- Makes a rigid, bakeable port at one end of an ultra-high-vacuum pipe fitting. Depths are from the mating face.
- Mate: any CF40 flange. Needs 69 to 70.5 across, 12.7 thick; six holes for M6 or 1/4-28 on 58.7; recess 48.3 across; knife tip 41.9 across and 0.61 to 0.71 deep, with a 20° outer flank.
- Gasket: copper, 48.13 x 37 x 2.03, shared equally between the two flanges.
- Tube: 38.1 outside, 34.8 bore, square end 5.3 deep, entering from behind.
- Bolts pull 60 to 90 kN in all.
- Baked at 450 °C; no trapped gas on the vacuum side.
- Helium sprayed at the rim must reach the gasket's edge.
- 1,500 a year.

The knife tip's depth decides the seal, so face, recess and knife edge are turned in one chucking, from 304 bar. The tip is 0.65 deep. Two such flanges meet with 1.30 between tips and bite 0.365 into each side of the gasket.

The floor inside the edge is 1.25 deep and clears the gasket, which reaches 1.0. Outside, the flank runs down to 46.9 across. A flat 0.7 wide then gives the boring bar room before the recess wall. It lies 1.56 deep, so the gasket doesn't touch it or its R0.2 corner.

The tube slides 7.4 into a 38.3 socket and bottoms on a lip bored to 34.9. It is welded there from inside, 4 mm below the floor, and the play round it vents to the room.

Holes of 6.8 clear both bolt sizes. Two milled grooves, 1.5 wide and 1.3 deep, lead helium to the gasket between holes.

CAD program (FreeCAD, mm):

```python
"""Fixed flange."""

from math import cos, radians, sin, tan

import FreeCAD as App
import Part
from FreeCAD import Vector

FLANGE_D = 69.3
FLANGE_T = 12.7
BOLT_CIRCLE = 58.7
BOLT_HOLE_D = 6.8  # clears M6 and 1/4-28
BOLT_COUNT = 6
RECESS_D = 48.3  # centres the CF40 copper gasket
KNIFE_D = 41.9
KNIFE_DEPTH = 0.65
KNIFE_ANGLE = 20
ROOT_W = 0.7  # flat at the foot of the fixed flange's recess wall, clear of the gasket
ROOT_R = 0.2
FLOOR_DEPTH = 1.25
BORE_D = 34.9
GROOVE_W = 1.5  # leak-check grooves
GROOVE_DEPTH = 1.3
SOCKET_D = 38.3
SEAT_DEPTH = 5.3
RIM_CHAMFER = 0.8
EDGE_BREAK = 0.3
MOUTH_BREAK = 0.2  # of the recess
ROOT_D = RECESS_D - 2 * ROOT_W
KNIFE_SLOPE = tan(radians(KNIFE_ANGLE))
FIRST_HOLE = 180 / BOLT_COUNT  # degrees from a leak groove

ORIGIN = Vector(0, 0, 0)
AXIS = Vector(0, 0, 1)


def flank_z(d):
    """Height of the knife edge's sealing flank at a diameter."""
    return -KNIFE_DEPTH - (d - KNIFE_D) / 2 * KNIFE_SLOPE


def seal_section(outer_d):
    """Half section from the tube seat through the bore and over the knife edge, as (r, z)."""
    return [(SOCKET_D / 2, -SEAT_DEPTH), (BORE_D / 2, -SEAT_DEPTH), (BORE_D / 2, -FLOOR_DEPTH),
            (KNIFE_D / 2, -FLOOR_DEPTH), (KNIFE_D / 2, -KNIFE_DEPTH), (outer_d / 2, flank_z(outer_d))]


root_z = flank_z(ROOT_D)

# Half section, from the recess wall round the rim and back to the root fillet
outside = [(RECESS_D / 2, root_z + ROOT_R),
           (RECESS_D / 2, -MOUTH_BREAK), (RECESS_D / 2 + MOUTH_BREAK, 0),
           (FLANGE_D / 2 - EDGE_BREAK, 0), (FLANGE_D / 2, -EDGE_BREAK),
           (FLANGE_D / 2, -FLANGE_T + RIM_CHAMFER), (FLANGE_D / 2 - RIM_CHAMFER, -FLANGE_T)]
inside = [(SOCKET_D / 2 + EDGE_BREAK, -FLANGE_T), (SOCKET_D / 2, -FLANGE_T + EDGE_BREAK),
          *seal_section(ROOT_D), (RECESS_D / 2 - ROOT_R, root_z)]
points = [Vector(r, 0, z) for r, z in outside + inside]
root_mid = Vector(RECESS_D / 2 - ROOT_R + ROOT_R * cos(radians(45)), 0,
                  root_z + ROOT_R - ROOT_R * sin(radians(45)))
root = Part.Arc(points[-1], root_mid, points[0]).toShape()
section = Part.Wire(Part.makePolygon(points).Edges + [root])
disc = Part.Face(section).revolve(ORIGIN, AXIS, 360)

# Bolt holes, chamfered on both faces
hole_r = BOLT_HOLE_D / 2
hole_section = Part.makePolygon([
    Vector(0, 0, 0),
    Vector(hole_r + EDGE_BREAK, 0, 0),
    Vector(hole_r, 0, -EDGE_BREAK),
    Vector(hole_r, 0, -FLANGE_T + EDGE_BREAK),
    Vector(hole_r + EDGE_BREAK, 0, -FLANGE_T),
    Vector(0, 0, -FLANGE_T),
    Vector(0, 0, 0),
])
hole = Part.Face(hole_section).revolve(ORIGIN, AXIS, 360)
hole.translate(Vector(BOLT_CIRCLE / 2, 0, 0))
holes = [hole.rotated(ORIGIN, AXIS, FIRST_HOLE + i * 360 / BOLT_COUNT) for i in range(BOLT_COUNT)]

# Two opposite leak-check grooves, from the rim to the gasket's edge
groove = Part.makeBox(FLANGE_D / 2, GROOVE_W, GROOVE_DEPTH,
                      Vector((RECESS_D - GROOVE_W) / 2, -GROOVE_W / 2, -GROOVE_DEPTH))
grooves = [groove, groove.rotated(ORIGIN, AXIS, 180)]

result = disc.cut(holes + grooves)
Part.show(result)
```
